- Seals a service hatch in the floor of a drone's mapping unit. The unit must keep out dust and brief immersion (IP67).
- The case's flat underside has an opening of 72 x 106 mm with 6.5 mm corners.
- The hatch has a recess of 82 x 116 mm with 11.5 mm corners, 1.3 mm deep, centred on that opening. Its rim closes metal to metal on the case.
- Six M3 screws outside the recess pull it shut. The hatch is thin, 2 mm at the recess, so the seal must not need much force.
- The hatch is opened for service, and boards and plugs pass through the opening.
- 40 a year, plus spares.

A 2 mm hatch between six small screws would bow over a hard rubber seal. Soft closed-cell foam needs little force and soaks up no water.

I choose sheet 2 mm thick. When the rim meets the case, 1.3 mm of height is left, so the foam is squeezed by 0.7 mm, about a third. The metal rim sets that squeeze, however hard the screws are turned.

The ring is 4.8 mm wide. Its inner edge follows the opening, so nothing hangs in the way of the boards. Its outer edge is 0.2 mm smaller than the recess on each side and drops in without stretching. The corners are concentric, which keeps the width even all round. It is laser-cut in one piece, with no joint to leak and no cutting die to pay for. Sealing to IP67 has to be proved by test.

CAD program (build123d, mm):

```python
"""Hatch gasket. The hatch's rim meets the case when the foam is squeezed by a third.

y runs aft from the mapping unit's front face, so the opening's centre lies at y = 133; z = 0 is the floor of the hatch's recess.
"""

from build123d import *

HATCH_Y = 133
HATCH_OPENING = (72, 106)
HATCH_RECESS = (82, 116)
HATCH_GASKET = 2


def hatch_window(size):
    """The opening in the floor, or an outline that runs round it."""
    with BuildSketch() as sketch:
        with Locations((0, HATCH_Y)):
            RectangleRounded(*size, 6.5 + (size[0] - HATCH_OPENING[0]) / 2)
    return sketch.sketch


def hatch_gasket_outline():
    with BuildSketch() as sketch:
        add(hatch_window([size - 0.4 for size in HATCH_RECESS]))
        add(hatch_window(HATCH_OPENING), mode=Mode.SUBTRACT)
    return sketch.sketch


with BuildPart() as gasket:
    extrude(hatch_gasket_outline(), HATCH_GASKET)

result = gasket.part
```
